The plus pin of a miniature thermocouple connector sits on each end of a wire. It belongs to the positive leg of a type K circuit, and a temperature difference along it must add no error.

Put x = 0 at the wire's end face, plus into the socket. The wire is 1.3 mm across; the pin lies along its side, and the wire's end face must stay free as the socket's stop. On the shortest wire, 17 mm is free behind x = 0. ASTM E1684 fixes the section at 2.4 x 0.8.

In the socket the pin slides over a flat contact and under a spring. The spring touches at x = 3.1, and its closed gap is 0.35. From there its lip slopes up toward the mouth, to more than 1 mm above the contact. Its root blocks a pin of full thickness from about x = 10.3. The spring pinches with about 5 N, and a pin sees up to 5 N when pulled. One side bakes at 400 °C in vacuum. Make 4,800 a year.

Only the alloy of the leg itself adds no false voltage, so the blade is type KP strip. At 4,800 a year it is stamped flat from 0.8 mm stock; the tip's bevels are ground and the edges tumbled.

It is 17.5 mm long. The 7.5 behind x = 0 lap the wire for spot welds, and leave more than 9 mm of the shortest wire bare. The 10 mm in front pass well under the spring's contact point and stop short of its root.

The tip must open a gap of 0.35. Bevels of 15° on both faces bring it down to a 0.3 land at mid-thickness. With the pin flat on the contact, the land's top edge is 0.55 up, so it meets the spring's sloping lip and lifts it the first 0.2; the upper bevel then lifts it the other 0.25 gradually. The bevels start 0.93 mm from the end, far beyond the point where the spring rests. In plan the tip is a full 1.2 radius, which finds the slot by hand and leaves no corner to chip the housing.

CAD program (build123d, mm):

```python
"""Plus blade. It laps the wire up to x = 0, and enters the socket from there."""

from math import radians, tan
from build123d import *

BLADE_T = 0.8
PLUS_W = 2.4
BLADE_LAP = 7.5
BLADE_IN, BEVEL, TIP_T = 10, 15, 0.3  # length in the socket, and the tip's bevel in degrees and its land
width = PLUS_W

heel = BLADE_IN - (BLADE_T - TIP_T) / 2 / tan(radians(BEVEL))
with BuildPart() as blade:
    with BuildSketch():
        with Locations((BLADE_IN - width / 2, 0)):
            Circle(width / 2)
            Rectangle(BLADE_LAP + BLADE_IN - width / 2, width, align=(Align.MAX, Align.CENTER))
    extrude(amount=BLADE_T / 2, both=True)
    with BuildSketch(Plane.XZ):
        Polygon((BLADE_IN, TIP_T / 2), (BLADE_IN, BLADE_T / 2), (heel, BLADE_T / 2), align=None)
        mirror(about=Plane.XZ)
    extrude(amount=width, both=True, mode=Mode.SUBTRACT)

result = blade.part
```
